After each squeeze of a pipe cutter, its drive pawl drags back over one tooth and has to drop in behind it. A spring on the pawl's pin does this. Datum: that pin, 4.9 mm; x toward the grip, y up, z along the pin from the middle plane.

- Free length on the pin, between the pawl's sides: 8.4 mm.
- The pawl's bridge joins its sides; its rear upper edge is at (3.7, 17.7). Push it toward −x.
- Reaction: the lever's floor, 5.7 mm below the pin at x = 15.
- The toothed blade fills z −1.5 to +1.5 above the bridge and must not be touched.
- Push at the bridge 1 N or more; the pawl swings up to 55° against the spring.
- 50,000 a year.

A swing of 55° asks for a soft spring, so I fill the pin's free length with turns: 5.2 of them, in 1 mm spring steel wire at 7.6 mm mean diameter. The coil is 6.5 mm long when free, and 6.6 mm when fitted in the 8.4 mm space. It is 6.6 mm inside, so it still clears the pin when wound tighter.

The legs leave from opposite ends of the coil. One, 16 mm long, lies on the lever's floor. The other rises 18.7 mm behind the bridge and ends in a hook over it. Because it leaves at the coil's end, it stands 2.8 mm off the middle plane and passes beside the blade.

With the legs counted, the rate is about 1.3 N mm a degree. Wound 25° at fitting, the spring gives 32 N mm, or nearly 2 N at the bridge. Once fitted, its legs stand 68° apart; made like that, it would hardly push at all. So the program draws it free, with its legs 93° apart. After the full swing it holds about 100 N mm, and the wire sees 32 × 100 / (π × 1³) = 1,020 MPa.

The part in CadQuery (millimetres):

```python
"""Drive spring, drawn free, with its legs 93° apart; fitted, they stand 68° apart.

The origin is on the pin's axis, level with the first leg; the middle plane is at z = 2.8.
"""

from math import cos, radians, sin
import cadquery as cq


def polar(radius, angle, centre=(0, 0)):
    return centre[0] + radius * cos(radians(angle)), centre[1] + radius * sin(radians(angle))


COIL_GAP, HOOK_R = 0.05, 1.8
DRIVE_SPRING = (1, 3.8, 16, 175, 1887, 18.7, 180, 5.3)  # free; fitting winds it 25° further


def spring_ends(wire, radius, first, heading, wound, last, *hook):
    """The ends of a torsion spring's legs; its coil starts at z = 0 and rises."""
    out = heading - wound
    return ((*polar(-first, heading, polar(radius, heading + 90)), 0),
            (*polar(last, out, polar(radius, out + 90)), (wire + COIL_GAP) * wound / 360))


sizes = DRIVE_SPRING

wire, radius, first, heading, wound, _, *hook = sizes
start, end = (cq.Vector(*p) for p in spring_ends(*sizes))
out = cq.Vector(*polar(1, heading - wound), 0)
turn, length = hook
aside = cq.Vector(*polar(cos(radians(turn)), heading - wound - 90), -sin(radians(turn)))
bend_end = end + (out + aside) * HOOK_R

coil = (
    cq.Wire.makeHelix(wire + COIL_GAP, end.z, radius, lefthand=True)
    .rotate(cq.Vector(0, 0, 0), cq.Vector(0, 0, 1), heading + 90)
    .Edges()[0]
)
path = cq.Wire.assembleEdges([
    cq.Edge.makeLine(start, coil.positionAt(0)),
    coil,
    cq.Edge.makeLine(coil.positionAt(1), end),
    cq.Edge.makeTangentArc(end, out, bend_end),
    cq.Edge.makeLine(bend_end, bend_end + aside * length),
])

result = (
    cq.Workplane(cq.Plane(origin=start, xDir=(0, 0, 1), normal=(*polar(1, heading), 0)))
    .circle(wire / 2)
    .sweep(path, isFrenet=True, transition="transformed")
)
```
